At the tip of each arm of a centre-pull bicycle brake, this part joins the arm to the end of a 1.6 mm wire strand that carries a barrel nipple, 6 mm in diameter and 5 mm long, set across the strand. It sits in a 7.47 mm hole through a 4 mm steel eye whose front face is flat out to 11.4 mm diameter, may stand up to 12 mm behind the eye, in a seat 14 mm across, and must stay in the arm yet swivel up to 35° so that the wire always leaves it straight. The wire pulls with up to 320 N square to the hole's axis and, as it leans back by 17° on one arm and 10° on the other, with up to 100 N along it, to the back; the rider must be able to unhook a slack wire by hand, but it mustn't fall out by itself. On the front arm the part's side, 6.75 mm from the hole's axis, is also the stop that meets the other arm when the brake is open. Outdoor use, 400,000 a year.

The part has to be riveted yet turn, so it needs a ductile metal: aluminium 5052-H32, cold headed. A 7.3 mm shank passes through the eye. Its hollow end, 5.4 mm inside, is rolled over to a 10 mm rim with 0.1 mm of play left.

Behind the eye is a barrel 13.5 mm across and 10 mm long. The nipple drops into a 6.2 mm pocket from the back. A 1.8 mm slit lets the wire turn from the entry slot to its working direction. The entry slot is only 1.5 mm wide, so the 1.6 mm strand has to be pressed through it and stays put when slack.

The wire pulls 6.5 mm behind the eye, which bends the shank: 320 N × 8 mm / 27 mm³ = 95 MPa where the hollow reaches its full width, against a yield of 193. The root of the rolled rim is tighter. I estimate 177 MPa there, so it must be tested. The wire's pull to the back adds 100 N / 19 mm² = 5 MPa in the shank, but it bears on the slit's mouth and so takes 100 N × 5.7 mm / 27 mm³ = 21 MPa off the bending.

The swivel can't follow the wire's lean to the back, so the strand doesn't leave straight: it bends by up to 17° over the slit's rear edge. A sharp edge would fray it, and a 1 mm radius would be tighter than the strand is thick. So the edge is rounded to a 4 mm radius, which starts 5 mm from the hole's axis and has turned by 26° at the barrel's side: the strand leaves from the round and doesn't touch the corner beyond it. The bend itself remains.

The part in CadQuery (millimetres):

```python
"""Wire anchor. The hollow end is rolled over onto the eye, loosely, so that the anchor swivels."""

import cadquery as cq

BARREL_D = 13.5
BARREL_L = 10
BARREL_EDGE = 0.8
SLIT_W = 1.8
SLIT_FLOOR = 0.5
MOUTH_R, MOUTH_START = 4, 5  # round on the slit's rear edge, from this far off the axis, for a strand that leans back
WIRE_DROP = 6.5
SHANK_D, HOLLOW_D, HOLLOW_DEEP, RIM_D, RIM_PROUD, RIM_PLAY = 7.3, 5.4, 3.5, 10, 0.9, 0.1  # the shank and its play in the eye
POCKET_D = 6.2
POCKET_DEEP = 6.2
ENTRY_W = 1.5  # the strand is pressed through this slot, so that a slack wire stays hooked
PLATE = 4


def anchor(end):
    """A wire anchor whose hollow end has this profile. The nipple goes in from behind, and its wire turns into the slit."""
    barrel = cq.Workplane("XY").circle(BARREL_D / 2).extrude(-BARREL_L).faces("<Z").edges().fillet(BARREL_EDGE)
    shank = cq.Workplane("XZ").placeSketch(end).revolve(360, (0, 0, 0), (0, 1, 0))
    slit = cq.Workplane("XY", origin=(SLIT_FLOOR, 0, -WIRE_DROP)).box(
        BARREL_D, BARREL_D + 1, 2 * BARREL_L, centered=(False, True, True)
    )
    front, rear = SLIT_W / 2 - WIRE_DROP, -SLIT_W / 2 - WIRE_DROP
    mouth = cq.Workplane("XZ").moveTo(0, front).lineTo(0, rear).lineTo(MOUTH_START, rear)
    mouth = mouth.tangentArcPoint((MOUTH_R, -MOUTH_R)).lineTo(BARREL_D, front).close()
    slit = slit.intersect(mouth.revolve(360, (0, 0, 0), (0, 1, 0)))
    back = cq.Workplane("XY", origin=(0, 0, -BARREL_L))
    entry = back.box(BARREL_D + 1, ENTRY_W, BARREL_L - WIRE_DROP, centered=(True, True, False))
    pocket = back.circle(POCKET_D / 2).extrude(POCKET_DEEP)
    return barrel.union(shank).cut(slit).cut(entry).cut(pocket)


def rivet_end(*lip):
    floor = PLATE - HOLLOW_DEEP
    return cq.Sketch().polygon([(0, 0), (SHANK_D / 2, 0), *lip, (HOLLOW_D / 2, floor + 1), (0, floor), (0, 0)])


flare = [(d / 2, PLATE + RIM_PLAY) for d in (SHANK_D, RIM_D)]
end = rivet_end(*flare, (RIM_D / 2, PLATE + RIM_PROUD), (HOLLOW_D / 2 + 0.8, PLATE + RIM_PROUD), (HOLLOW_D / 2, PLATE - 0.5))

result = anchor(end.vertices(">Y").fillet(0.7))
```
